Two ball bearings, 12 × 24 × 6 mm, sit in a drone motor with their facing sides 12 mm apart. When the 12 mm shaft is slid in from above, it drags on the upper inner ring, which needs support from the lower one. In service a 25 N wave spring presses the two inner rings towards each other, and nothing may take that preload away. The inner rings measure 15.8 mm outside, and the housing between the bearings is bored to 21 mm. The part turns with the shaft at up to 4,400 rpm. The motor maker fits 1,200 a year.

This part helps at no length, and harms if it is too long. At 12 mm or more it would hold the inner rings apart and swallow the spring's preload. I make it 11.8 mm, so in service the spring alone sets the bearings. But at that length it gives the upper ring no support during assembly: the bearing's own balls stop the inner ring after about 0.1 mm at most, and the spacer is 0.2 mm away. Nor would a longer one do, since it must fill the 12 mm to share the drag. So no spacer meets both needs, and the lead engineer has to choose between them before any are made. I advise giving up the support: leave the spacer out, and slide the shaft in with no more than 100 N. The shaft is 0.01 mm smaller than the rings and goes in by hand, and 100 N is only 7% of the upper bearing's static rating of about 1.4 kN. A ball bearing this small may carry a quarter of that rating along its axis, 350 N. If the support has to stay, the motor needs another bearing arrangement. The program draws the 11.8 mm spacer, which keeps the preload but gives no support.

The bore is reamed to 12.1 mm, so it slips over the shaft without gripping. The outside is 15 mm, which keeps the end faces on the inner rings and well clear of the housing. It carries no load beyond its own weight and spin, so 6061 is enough and keeps the rotor light. It is turned, reamed and parted from the bar, then tumbled to remove burrs that could get into the bearings. It needs no coating.

CAD program (FreeCAD, mm):

```python
"""Bearing spacer."""

import FreeCAD as App
import Part
from FreeCAD import Vector

BEARING = (12, 24, 6)  # 6901
BEARING_Z = (3, 21)
SPACER_D, SPACER_PLAY = 15, 0.2  # the spacer is this much shorter than the gap between the inner rings, which leaves the preload to the wave spring
SPACER_BORE, SPACER_L = BEARING[0] + 0.1, BEARING_Z[1] - BEARING_Z[0] - BEARING[2] - SPACER_PLAY
bore = SPACER_BORE
outside = SPACER_D
height = SPACER_L

body = Part.makeCylinder(outside / 2, height)
hole = Part.makeCylinder(bore / 2, height + 2, Vector(0, 0, -1))

result = body.cut(hole)
Part.show(result)
```
